Operators set and stop a factory vehicle from a panel on its side. Design the plate that carries the controls and closes their opening.

The opening in the side skin is 360 mm wide and 256 mm high. M4 threads surround it on a rectangle of 380 × 276 mm. Everything behind the plate must pass the opening, so that the controls come off as one unit.

The plate carries:
- a touch screen with a 204 × 146 mm case in front, a 176 × 118 mm body behind and M4 threads at 190 × 132 mm;
- two push buttons, a key switch and a lit reset button, with 22 mm necks, 30 mm heads and ring nuts 27 mm across flats behind;
- an emergency stop with a 22 mm neck and a 40 mm head, which must be easy to hit without touching anything else.

Expect hard slaps on the stop button, and coolant on gloves. We build 60 a year.

A flat 2 mm DC01 plate does this job. It is laser-cut in one pass with every hole and then powder-coated. At 400 × 296 mm it laps the opening by 20 mm all round, and its four mounting holes lie in the middle of that lap.

The screen sits up and to the right, with a 177 × 119 mm cut-out that leaves its body 0.5 mm of play on each side. The two buttons and the key switch stand in a column to its left, 55 mm apart, so 25 mm stays free between the 30 mm heads.

The emergency stop has the space under the screen. Its head is 42 mm below the screen's case and 75 mm from the reset button's head, which leaves room for a flat hand. All five necks use the same 22.5 mm hole. The ring nuts and the screen's body all lie inside the 360 × 256 mm opening, so the wired plate lifts straight out.

CAD program (CadQuery, mm):

```python
"""Control plate, drawn at its place on the vehicle: y runs to the right from the vehicle's middle, z up from the floor, and x = 0 is the plate's back."""

import cadquery as cq

CLEAR = {3: 3.4, 4: 4.5, 5: 5.5, 6: 6.6, 8: 9.0, 10: 11.0}
SKIN = 2


def grid(us, vs):
    return [(u, v) for u in us for v in vs]


def corners(u, v, centre=(0, 0)):
    """Four points, u by v apart."""
    return grid((centre[0] - u / 2, centre[0] + u / 2), (centre[1] - v / 2, centre[1] + v / 2))


COVER_LAP = 20  # the plate laps over its opening by this much all round
CONTROL_AT, CONTROL_W, CONTROL_H = (-365, 492), 400, 296
CONTROL_SCREWS = corners(CONTROL_W - COVER_LAP, CONTROL_H - COVER_LAP, CONTROL_AT)
SCREEN_AT, SCREEN_W, SCREEN_H = (-335, 540), 204, 146
SCREEN_SCREWS = corners(SCREEN_W - 14, SCREEN_H - 14, SCREEN_AT)
BUTTONS_AT, LIT_BUTTON_AT, STOP_BUTTON_AT, BUTTON_HOLE = grid((-505,), (480, 535, 590)), (-450, 400), (-340, 405), 22.5


def rounded_plate(centre, w, h, r):
    return cq.Workplane("YZ").center(*centre).rect(w, h).extrude(SKIN).edges("|X").fillet(r)


def round_holes(points, d):
    return cq.Workplane("YZ").pushPoints(points).circle(d / 2).extrude(SKIN)


result = (
    rounded_plate(CONTROL_AT, CONTROL_W, CONTROL_H, 4)
    .cut(rounded_plate(SCREEN_AT, SCREEN_W - 27, SCREEN_H - 27, 3))
    .cut(round_holes([*BUTTONS_AT, LIT_BUTTON_AT, STOP_BUTTON_AT], BUTTON_HOLE))
    .cut(round_holes(CONTROL_SCREWS + SCREEN_SCREWS, CLEAR[4]))
)
```
